A profile rail and a row of gear racks lie side by side on a flat steel seat along a welding gantry's beam. Each needs a straight edge to be pushed against; this part is that edge.

- Needed: 20 a year, two per machine, one for the rail and one for the racks.
- Datum: the seat's front edge. The seat is 3800 mm long and 120 mm wide.
- The rail covers 6 to 34 mm from the datum and is pulled forward with 5.3 kN, shared by two blocks 98 mm long.
- The blocks overhang the rail on both sides, 6 mm above the seat.
- The racks' backs lie 110 mm from the datum. The pinion pushes them backward with up to 1.6 kN.
- Rail and racks take their straightness from this edge.

Both loads push outward, so one shoulder goes in front of the rail and the other behind the racks. The front one has the least room, 6 mm of seat, and sets the width for both at 5.5 mm.

Height is limited by the blocks that pass over it. At 5 mm it keeps 1 mm clear of them and still gives the rail a good flank: 2.65 kN on 98 x 5 mm is 5.4 MPa.

A bar this thin can't be straight over 3800 mm by itself. It is therefore plain bright S235 bar, 6 mm wide and 5 mm high, sawn to the seat's length and welded on with the spare 0.5 mm on its bearing side. That flank is ground back to the drawn width of 5.5 mm afterwards, in one holding with the seat, so weld distortion is removed and edge and seat agree. It has no holes or ends to tell apart, and the same piece serves in both places, turned round.

The part in OpenSCAD (millimetres):

```openscad
// Seat shoulder, as ground. The origin is the middle of its underside, 3.25 mm (rail) or 112.75 mm (racks) behind the seat's front edge.

$fn = 96;

X_RAIL_L = 3800;
SHOULDER_W = 5.5;
SHOULDER_H = 5;

module seat_shoulder() {
    translate([-X_RAIL_L / 2, -SHOULDER_W / 2, 0])
        cube([X_RAIL_L, SHOULDER_W, SHOULDER_H]);
}

seat_shoulder();
```
